- Roof of a closed box that holds 24 V switchgear on a greenhouse cart.
- Datum: middle of the box frame's front top edge.
- Frame: flat top, 315 mm long and 560 mm wide, of slotted bars. M6 screws can enter at 100 and 220 mm back, ±265 mm across.
- Side panels: outer faces at ±284 mm; the roof must cover their top edges.
- Rear panel: outer face 317 mm back, also to be covered.
- Rubber-faced washers, 14 mm outside, go under the screw heads.
- Drips from above and strong sun: up to 30 °C warmer than when fitted.
- It carries nothing but itself.
- 10 a year.

With no load to carry, the roof only has to shed water and insulate. Black acrylic, 3 mm thick, does both without paint and is laser-cut in one pass.

At 318 × 568 mm it covers the rear panel by 1 mm and ends flush with the side panels.

Acrylic grows about 0.07 mm per metre and degree. Over the 530 mm between screws, 30 °C makes 1.1 mm, or 0.56 mm at each side. The holes are therefore 7.5 mm for M6 screws, which gives 0.75 mm of play all round. The rubber washers cover that play and let the sheet creep under them instead of cracking at the holes.

The model, in CadQuery:

```python
"""Hood top."""

import cadquery as cq

BAR = 30
END_CAP_T = 2
HOUSING_Y, HOUSING_W = -20, 560
FRONT_X = 178
FRONT_L = 190
REAR_X = FRONT_X + FRONT_L + END_CAP_T
REAR_L = 315
SIDE_Y = {s: HOUSING_Y + s * (HOUSING_W - BAR) / 2 for s in (-1, 1)}
REAR_BOLT_X = (470, 590)
PANEL_T, HOOD_PLAY, ACRYLIC_HOLE = 3, 1, 7.5  # acrylic needs room to grow in the sun
HOOD_L, HOOD_W = REAR_L + PANEL_T, HOUSING_W + 2 * (HOOD_PLAY + PANEL_T)

top = (
    cq.Workplane("XY")
    .box(HOOD_L, HOOD_W, PANEL_T, centered=(False, True, False))
    .pushPoints([(x - REAR_X, y - HOUSING_Y) for x in REAR_BOLT_X for y in SIDE_Y.values()])
    .circle(ACRYLIC_HOLE / 2)
    .cutThruAll()
)

result = top
```
